We need the tyre for a robot's driven wheel, 20,000 a year. Take the wheel's middle plane as z = 0. The axle is 85 mm above the floor.

The aluminium rim gives you a seat of 133 mm diameter out to z = ±16.5, rising to lips of 139 mm from z = ±17.5 to ±22.5. Round the middle of the seat runs a channel, 121 mm across its floor and 9 mm wide there, opening to 10.6 mm. Fork plates stand at z = ±44.

The tyre carries 590 N, pulls with up to 188 N and takes about 295 N sideways when the robot turns on the spot. It runs on wet tile at up to 1.8 m/s beside seated guests. Nobody will pump it up or look after it.

With no upkeep allowed, the tyre is solid: natural rubber, compression moulded and vulcanised straight on to the rim. The bond is lightly loaded. The pull comes to 240 N at the seat, over some 9,400 mm², or 0.03 MPa. Rubber also fills the channel, which holds the tyre sideways.

It is 170 mm across and 45 mm wide, with up to 18 mm of rubber over the seat. The crown is rounded to 28 mm radius, so a narrow patch touches the floor and scrubs less when the robot turns on the spot.

The grooves give water a way out. They are 2 to 2.2 mm wide and 1.25 mm deep at their middles, and get smaller toward both ends. Their sides taper, so the mould's segments can draw out. The pattern repeats twelve times, and one half is shifted by half a repeat, so left and right grooves do not meet the floor together.

The part in FreeCAD (millimetres):

```python
"""Tyre. Vulcanised on to the rim, whose seat is blasted and primed."""

from math import cos, degrees, pi, radians, sin, sqrt, tan

import FreeCAD as App
import Part
from FreeCAD import Vector

TYRE_R, HALF_WIDTH = 85, 22.5
CROWN_R, SHOULDER_Z = 28, 21
BEAD_R, BEAD_HIGH = 74, 0.5  # the raised line round each sidewall
TREAD_REPEATS, TREAD_PHASE, TREAD_DEPTH = 12, 22, 1.25
TREAD = [  # a groove's width, and its path in (degrees round the tyre, mm over the crown from its middle)
    (2.0, [(0, 22.3), (5, 18.8), (10, 13.8), (14, 8)]),
    (2.2, [(10, 22), (12.5, 18.8), (15.5, 15.5)]),
    (2.2, [(18.5, 22.3), (19.8, 18), (22.5, 14.3), (27, 12.2), (31.5, 12)]),
    (2.2, [(23.5, 22.3), (24.8, 18.5), (27, 15.5)]),
    (2.0, [(5.5, 5.8), (10, 6.2), (15, 4.3), (19.5, 0.5)]),
    (2.0, [(21, 7.5), (22.5, 4.8), (23.5, 2)]),
]
LIP_R = 69.5
WELL_R, WELL_Z, LIP_Z = 66.5, 16.5, 17.5  # the tyre's seat
CHANNEL_R, CHANNEL_Z = 60.5, 4.5  # the tyre fills a channel round the seat's middle


def polar(r, angle, z=0.0):
    return Vector(r * cos(radians(angle)), r * sin(radians(angle)), z)


def outline(corners):
    """The edges through corners (x, z), or (x, z, radius) where one is rounded."""
    points = [Vector(c[0], 0, c[1]) for c in corners]
    edges, start = [], points[0]
    for before, corner, after, c in zip(points, points[1:], points[2:], corners[1:]):
        if len(c) == 3:
            radius = c[2]
            back, ahead = (before - corner).normalize(), (after - corner).normalize()
            half = back.getAngle(ahead) / 2
            arc_start = corner + back * (radius / tan(half))
            arc_end = corner + ahead * (radius / tan(half))
            middle = corner + (back + ahead).normalize() * (radius / sin(half) - radius)
            edges.append(Part.LineSegment(start, arc_start).toShape())
            edges.append(Part.Arc(arc_start, middle, arc_end).toShape())
            start = arc_end
        else:
            edges.append(Part.LineSegment(start, corner).toShape())
            start = corner
    edges.append(Part.LineSegment(start, points[-1]).toShape())
    return edges


def both_sides(corners):
    return corners + [(c[0], -c[1], *c[2:]) for c in reversed(corners)]


def tread_groove(width, path, side):
    """Cross-sections of one groove along its path, square to the crown; it narrows and rises toward both ends."""
    line = Part.BSplineCurve()
    line.interpolate([Vector(radians(a) * TYRE_R, side * s, 0) for a, s in path])
    length = line.length()

    def on_crown(p, above=0.0):
        return polar(TYRE_R - CROWN_R + (CROWN_R + above) * cos(p.y / CROWN_R), degrees(p.x / TYRE_R), (CROWN_R + above) * sin(p.y / CROWN_R))

    cuts, count = [], 2 * len(path)
    for t in (k / count for k in range(count + 1)):
        p, along = line.getD1(line.parameterAtDistance(t * length, line.FirstParameter))
        along.normalize()
        size = 0.6 + 0.4 * sin(pi * t)
        at, half = on_crown(p), width / 2 * size
        normal = on_crown(p, 1) - at
        across = normal.cross(on_crown(p + along * 0.01) - at).normalize()
        floor, top = at - normal * (TREAD_DEPTH * size), at + normal * (TREAD_DEPTH * size)
        corners = [
            floor - across * (half * 0.35),
            floor + across * (half * 0.35),
            top + across * (half * 1.65),
            top - across * (half * 1.65),
        ]
        cuts.append(Part.makePolygon(corners + corners[:1]))
    return cuts


def tyre_section():
    shoulder_r = TYRE_R - CROWN_R + sqrt(CROWN_R**2 - SHOULDER_Z**2)
    wall = HALF_WIDTH - BEAD_HIGH
    side = [(shoulder_r, SHOULDER_Z), (shoulder_r - BEAD_HIGH, HALF_WIDTH), (BEAD_R, HALF_WIDTH), (BEAD_R - BEAD_HIGH, wall), (LIP_R, wall), (LIP_R, LIP_Z), *RIM_SEAT]
    crown = Part.Arc(Vector(shoulder_r, 0, -SHOULDER_Z), Vector(TYRE_R, 0, 0), Vector(shoulder_r, 0, SHOULDER_Z))
    return Part.Face(Part.Wire(outline(both_sides(side)) + [crown.toShape()]))


def tread_grooves():
    """The two halves of the tread mirror each other, half a repeat apart."""
    repeat, grooves = 360 / TREAD_REPEATS, []
    for side, shift in ((1, 0), (-1, repeat / 2)):
        for width, path in TREAD:
            groove = Part.makeLoft(tread_groove(width, path, side), True, False, False, 8)
            grooves += [groove.rotated(Vector(0, 0, 0), Vector(0, 0, 1), TREAD_PHASE + shift + k * repeat) for k in range(TREAD_REPEATS)]
    return grooves


RIM_SEAT = [(WELL_R, WELL_Z, 1), (WELL_R, CHANNEL_Z + 0.8, 0.8), (CHANNEL_R, CHANNEL_Z, 1.5)]

grooves = tread_grooves()
tyre = tyre_section().revolve(Vector(0, 0, 0), Vector(0, 0, 1), 360)

result = tyre.cut(grooves)
Part.show(result)
```
